A position sensor needs its sliding contact. It rides under a plastic carriage and bridges two printed tracks, one carbon and one silver. Zero is the carriage's underside at mid-length; X is the direction of travel, Z is up.

Two plastic studs of 0.5 mm hang down at X -1.25, Y ±0.5. The track surfaces lie at Z -0.81, each 1.15 mm wide, centred on Y ±0.725. Contact must fall between X 1.8 and 2.3 to stay on the useful length. The space is 2.28 mm wide and runs from X -1.75 to 2.9.

It carries under 1 mA and moves 13.5 mm in 0.065 s, both ways, under vibration. Aim for about 20 mN at each contact point, and don't let one speck of dirt break the signal. 50,000 pieces a year.

Dirt is the reason for two fingers on each track: if one lifts, the other still reads. Each is 0.25 mm wide with a 0.15 mm slit between, which leaves 0.25 mm of track on either side for play.

Phosphor bronze, 0.06 mm thick, is springy and conducts, and four fingers with their root plate come out of one progressive die. The strip is bought gilded: bare bronze tarnishes, and 20 mN at under 1 mA can't be trusted to break through the film.

From a bend at X -0.65 the fingers slope down at 15.5° for 2.87 mm and touch at about X 2.1. A finger's rate is 3EI/L³ = 0.063 N/mm, so it must be formed some 0.3 mm lower than it sits to press with 20 mN; that puts about 380 MPa at its root. The toe turns up at 25°, so the contact slides on a smooth bend both ways. Inside radii are 0.25 mm, four times the thickness.

The root plate, 0.95 x 2.1 mm, has two 0.5 mm holes, a push fit on the studs. The fit only places it: four fingers at 20 mN, 2.75 mm ahead of the bend, pull at the studs, 0.6 mm behind it, with 0.08 x 2.75 / 0.6 = 0.37 N. So the studs' ends are staked over the plate into 0.8 mm heads.

The model, in FreeCAD:

```python
"""Wiper. Origin: on the carriage's underside, at mid-length. Drawn as it sits on the tracks. Its holes are a push fit on the studs."""

import FreeCAD as App
import Part
from FreeCAD import Vector
from math import cos, radians, sin

SCREW_Z = 2.85
GUIDE_H = 0.9
SLIDER_L = 3.5
GUIDE_PLAY = 0.1
RUNNER_H = GUIDE_H - GUIDE_PLAY
SOLE_Z = GUIDE_PLAY / 2 - SCREW_Z
FOOT_Z = SOLE_Z + RUNNER_H
STUD_D = 0.5
STUD_X = -1.25
STUD_YS = (-0.5, 0.5)
WIPER_T, WIPER_X0, SLIT_X = 0.06, -SLIDER_L / 2, -0.8
FINGER_W, SLIT_W, TRACK_OFFSET = 0.25, 0.15, 0.725
KNEE_X = -0.65
FINGER_ANGLE = 15.5
TOE_ANGLE = 25
TOE_L = 0.45
BEND_R = 0.25
FINGER_YS = [side * TRACK_OFFSET + k * (SLIT_W + FINGER_W) / 2 for side in (-1, 1) for k in (-1, 1)]
WIPER_W = 2 * (TRACK_OFFSET + FINGER_W) + SLIT_W
TRACK_T = 0.04
HEEL_RISE = (BEND_R + WIPER_T / 2) * (cos(radians(TOE_ANGLE - FINGER_ANGLE) / 2) / cos(radians(TOE_ANGLE + FINGER_ANGLE) / 2) - 1)
FINGER_L = (SCREW_Z + FOOT_Z - TRACK_T - WIPER_T + HEEL_RISE) / sin(radians(FINGER_ANGLE))


def polar(centre, radius, angle):
    """Point in the XZ plane, angle in degrees from +x towards +z."""
    return centre + Vector(cos(radians(angle)), 0, sin(radians(angle))) * radius


def bend(centre, radius, start, end):
    """Arc in the XZ plane from one angle to another."""
    return Part.Arc(
        polar(centre, radius, start),
        polar(centre, radius, (start + end) / 2),
        polar(centre, radius, end),
    ).toShape()


slope, rise = radians(FINGER_ANGLE), radians(TOE_ANGLE)
knee = Vector(KNEE_X, 0, -WIPER_T / 2)
heel = knee + Vector(cos(slope), 0, -sin(slope)) * FINGER_L
toe = heel + Vector(cos(rise), 0, sin(rise)) * TOE_L

# Bend centres, from the corners of the fingers' centre line
mid_r = BEND_R + WIPER_T / 2
knee_centre = polar(knee, mid_r / cos(slope / 2), 270 - FINGER_ANGLE / 2)
heel_centre = polar(heel, mid_r / cos((slope + rise) / 2), 90 + (TOE_ANGLE - FINGER_ANGLE) / 2)

# Angles of the bends' ends, seen from their centres
knee_a, knee_b = 90, 90 - FINGER_ANGLE
heel_a, heel_b = 270 - FINGER_ANGLE, 270 + TOE_ANGLE

root_top = Vector(SLIT_X, 0, 0)
root_bottom = Vector(SLIT_X, 0, -WIPER_T)
toe_top = polar(toe, WIPER_T / 2, 90 + TOE_ANGLE)
toe_bottom = polar(toe, WIPER_T / 2, 270 + TOE_ANGLE)
outer_r = BEND_R + WIPER_T

profile = Part.Face(Part.Wire([
    Part.makeLine(root_top, polar(knee_centre, outer_r, knee_a)),
    bend(knee_centre, outer_r, knee_a, knee_b),
    Part.makeLine(polar(knee_centre, outer_r, knee_b), polar(heel_centre, BEND_R, heel_a)),
    bend(heel_centre, BEND_R, heel_a, heel_b),
    Part.makeLine(polar(heel_centre, BEND_R, heel_b), toe_top),
    Part.makeLine(toe_top, toe_bottom),
    Part.makeLine(toe_bottom, polar(heel_centre, outer_r, heel_b)),
    bend(heel_centre, outer_r, heel_b, heel_a),
    Part.makeLine(polar(heel_centre, outer_r, heel_a), polar(knee_centre, BEND_R, knee_b)),
    bend(knee_centre, BEND_R, knee_b, knee_a),
    Part.makeLine(polar(knee_centre, BEND_R, knee_a), root_bottom),
    Part.makeLine(root_bottom, root_top),
]))

wiper = Part.makeBox(SLIT_X - WIPER_X0, WIPER_W, WIPER_T, Vector(WIPER_X0, -WIPER_W / 2, -WIPER_T))
for y in STUD_YS:
    wiper = wiper.cut(Part.makeCylinder(STUD_D / 2, 3 * WIPER_T, Vector(STUD_X, y, -2 * WIPER_T)))

fingers = [
    profile.translated(Vector(0, y - FINGER_W / 2, 0)).extrude(Vector(0, FINGER_W, 0))
    for y in FINGER_YS
]
wiper = wiper.multiFuse(fingers).removeSplitter()

result = wiper
Part.show(result)
```
